Design the target that lets a fixed inductive sensor read a vehicle's steering angle. It sits on a vertical post of 29.98 mm diameter with a flat 13.5 mm from the axis, clamped between a 38 mm spacer and a slotted nut. The M12 sensor looks at the axis from the side, its face 35 mm away, and measures 0 to 7 mm. Steered straight ahead, the post's flat faces directly away from the sensor. The post swings from 30 degrees left to 60 right. The gap must open evenly from 1 mm at 10 degrees left to 5 mm at 54 right. It must stay at 1 mm further left and leave the sensor's range further right. Dry indoor use, 300 a year.

The gaps translate directly into radii: 35 - 1 = 34 mm at 10 degrees left, falling to 30 mm at 54 right. One shallow arc through three points draws that 64 degree ramp closely enough. A constant 34 mm lobe covers a further 40 degrees to the left. Past the ramp's end the rim drops to 26 mm. The gap on the sensor's axis is then 9 mm, beyond the 7 mm it can see. But at 60 degrees right the ramp's end lies only 30 x sin 6° = 3.1 mm to the side, and the sensor's face reaches 6 mm. Steel at a gap of about 5 mm still covers its edge, so the disc alone does not ensure that a lost load reads as no signal. The controller's limit for a lost load must be set midway between the readings taken at 54 and at 60 degrees.

The disc is 20 mm thick, which leaves 4 mm of steel above and below the 12 mm sensor face. Small height errors then do not change the reading.

A D-shaped bore, 0.15 mm clear all round, takes its angle from the post's flat. It also fits upside down, and the gap then stays at 1 mm from 10 to 50 degrees right, so that right turns go unseen. So TOP, in 5 mm letters, is engraved 0.3 mm deep in the upper face of the lobe. It lies outside the 45 mm nut, and can still be read once the nut is on. All but the letters is a flat profile, so it is laser-cut from S235 plate with its upper face up, and the same laser engraves them. Its bore is finished to size, and it is zinc plated.

The part in OpenSCAD (millimetres):

```openscad
// Corner disc. Its lower face lies at z = 0, and straight ahead the sensor lies towards -y.

$fn = 180;
eps = 0.01;

POST_FLAT = 13.5;
DISC_R = 26;
DISC_T = 20;
DISC_SPIRAL = [[-10, 1], [54, 5]];
CORNER_Y = -35;
MARK_R = 28;
MARK_SIZE = 7;  // a font size of 7 gives capitals 5 mm high; they clear the 45 mm nut
MARK_DEPTH = 0.3;

near = DISC_SPIRAL[0][1];
far = DISC_SPIRAL[1][1];
begin = DISC_SPIRAL[0][0] - 90;
end = DISC_SPIRAL[1][0] - 90;
dwell = 40;

function polar(r, angle, centre = [0, 0]) = centre + r * [cos(angle), sin(angle)];

// Centre of the circle through three points.
function circumcentre(a, b, c) =
    let (u = a - b, v = c - b, d = 2 * (u.x * v.y - u.y * v.x))
    b + [v.y * (u * u) - u.y * (v * v), u.x * (v * v) - v.x * (u * u)] / d;

// Counterclockwise arc from a through b to c.
function three_point_arc(a, b, c, steps = 40) =
    let (
        m = circumcentre(a, b, c),
        first = atan2(a.y - m.y, a.x - m.x),
        last = atan2(c.y - m.y, c.x - m.x)
    )
    [for (i = [0:steps]) polar(norm(a - m), first + (last - first) * i / steps, m)];

// Smooth quadratic curve from the first point to just before the last; the others are control points.
function curve(p, steps = 8) = [
    for (k = [1:len(p) - 2], i = [0:steps - 1])
        let (
            t = i / steps,
            a = k == 1 ? p[0] : (p[k - 1] + p[k]) / 2,
            b = k == len(p) - 2 ? p[k + 1] : (p[k] + p[k + 1]) / 2
        )
        (1 - t) * (1 - t) * a + 2 * t * (1 - t) * p[k] + t * t * b
];

// The letters are drawn on a grid of 2048 units to the font size.
LETTER_WIDTHS = [1251, 1612, 1235];
ASCENT = 1901;
DESCENT = 483;

module letter_t() {
    polygon([[-6, 1493], [-6, 1323], [524, 1323], [524, 0],
             [727, 0], [727, 1323], [1257, 1323], [1257, 1493]]);
}

module letter_o() {
    difference() {
        polygon(curve([[807, 1520], [1121, 1520], [1497, 1099], [1497, 392], [1121, -29],
                       [492, -29], [115, 391], [115, 1099], [492, 1520], [807, 1520]]));
        polygon(curve([[807, 1356], [1027, 1356], [1284, 1028], [1284, 463], [1027, 135],
                       [587, 135], [328, 463], [328, 1028], [587, 1356], [807, 1356]]));
    }
}

module letter_p() {
    difference() {
        polygon(concat(
            curve([[657, 1493], [908, 1493], [1165, 1266], [1165, 826], [908, 600], [657, 600]]),
            [[657, 600], [403, 600], [403, 0], [201, 0], [201, 1493]]));
        polygon(concat(
            curve([[657, 1327], [798, 1327], [952, 1181], [952, 912], [798, 766], [657, 766]]),
            [[657, 766], [403, 766], [403, 1327]]));
    }
}

// Centred on the width and height of the line of text.
module top_mark() {
    scale(MARK_SIZE / 2048)
        translate([-(LETTER_WIDTHS * [1, 1, 1]) / 2, -(ASCENT - DESCENT) / 2]) {
            letter_t();
            translate([LETTER_WIDTHS[0], 0]) letter_o();
            translate([LETTER_WIDTHS[0] + LETTER_WIDTHS[1], 0]) letter_p();
        }
}

module disc_profile() {
    lobe = [for (i = [0:19]) polar(-CORNER_Y - near, begin - dwell + dwell * i / 20)];
    spiral = three_point_arc(
        polar(-CORNER_Y - near, begin),
        polar(-CORNER_Y - (near + far) / 2, (begin + end) / 2),
        polar(-CORNER_Y - far, end));
    polygon(concat([[0, 0]], lobe, spiral));
    circle(DISC_R);
}

module bore_profile() {
    difference() {
        circle(15.15);
        translate([-16, POST_FLAT + 0.15]) square([32, 16 - POST_FLAT - 0.15]);
    }
}

difference() {
    linear_extrude(DISC_T) disc_profile();
    translate([0, 0, -eps]) linear_extrude(DISC_T + 2 * eps) bore_profile();
    // the bore also fits upside down
    translate([0, 0, DISC_T - MARK_DEPTH])
        linear_extrude(MARK_DEPTH + eps)
            translate(polar(MARK_R, begin - dwell / 2))
                rotate(begin - dwell / 2 + 90)
                    top_mark();
}
```
